A swivel spout stands in the rear right corner of a sink's 1 mm stainless deck, which is too thin to hold it alone; this part stiffens the deck from below. From the spout's axis at the deck's underside, the body's right side and its rear tab have their inner faces 38 mm to the right and 38 mm to the rear. The tab reaches from 1 to 23 mm below the deck and 71 mm in from the side. The spout's G1/2 shank, 20.955 mm, passes down through deck and part into a back nut with a 32 mm flange. A round bowl, its axis 125 mm to the left and 125 mm forward, is welded in at a radius of 141.5 mm. A hand may load the spout with 100 N at a reach of 178 mm. Damp; 3,000 a year.

The hand's 100 N at 178 mm makes 17.8 N m, which has to reach the body's sides without bending the deck. I use 3 mm 304: plate three times as thick as the deck is 27 times as stiff.

It is laser cut, with two flanges folded down against the side and the rear tab. They reach 22 mm below the deck, within the tab's depth, and are spot welded there. With both walls of the corner holding it, the plate resists the spout's moment in either direction.

The 22 mm hole clears the G1/2 shank. The nut's 32 mm flange lies wholly on flat plate, since the folds begin 31 mm from the hole's axis.

The inner corner is cut to a radius of 145 mm about the bowl, 3.5 mm clear of the weld seam. That still leaves about 21 mm of plate between hole and edge.

CAD program (CadQuery, mm):

```python
"""Spout bracket. Lies under the deck in the corner of the right side.

The origin is on the bowl's axis, 169 mm below the deck's underside; x points right, y to the rear and z up.
The spout's axis stands at x = y = 125.
"""

import cadquery as cq

TAP_HOLE = 22
SHEET, HEAVY = 1, 3  # thicknesses
FOLD_R = 4  # inside radius of the bends
HALF = 165
RIM_Z = 170
INNER = HALF - SHEET
BOWL_SEAM_D = 283  # the bowl is welded into the deck and ground flush
BRACKET_L, BRACKET_H, BRACKET_CLEAR = 70, 22, 3.5  # stiffens the deck under the spout
SPOUT_XY = 125

top, corner = RIM_Z - SHEET, INNER - SHEET
start, end = corner - BRACKET_L, corner - HEAVY - FOLD_R


def folded(plane, offset):
    """Sheet folded down at the corner, extruded along the plane's normal from the offset."""
    return (
        cq.Workplane(plane)
        .workplane(offset=offset)
        .moveTo(start, top)
        .lineTo(end, top)
        .tangentArcPoint((corner, top - HEAVY - FOLD_R), relative=False)
        .lineTo(corner, top - BRACKET_H)
        .lineTo(corner - HEAVY, top - BRACKET_H)
        .lineTo(corner - HEAVY, top - HEAVY - FOLD_R)
        .tangentArcPoint((end, top - HEAVY), relative=False)
        .lineTo(start, top - HEAVY)
        .close()
        .extrude(end - start)
    )


def bracket_holes():
    """Tap hole, and room for the bowl's seam."""
    return (
        cq.Workplane("XY", origin=(0, 0, top))
        .circle(BOWL_SEAM_D / 2 + BRACKET_CLEAR)
        .moveTo(SPOUT_XY, SPOUT_XY)
        .circle(TAP_HOLE / 2)
        .extrude(-HEAVY)
    )


result = folded("YZ", start).union(folded("XZ", -end)).cut(bracket_holes())
```
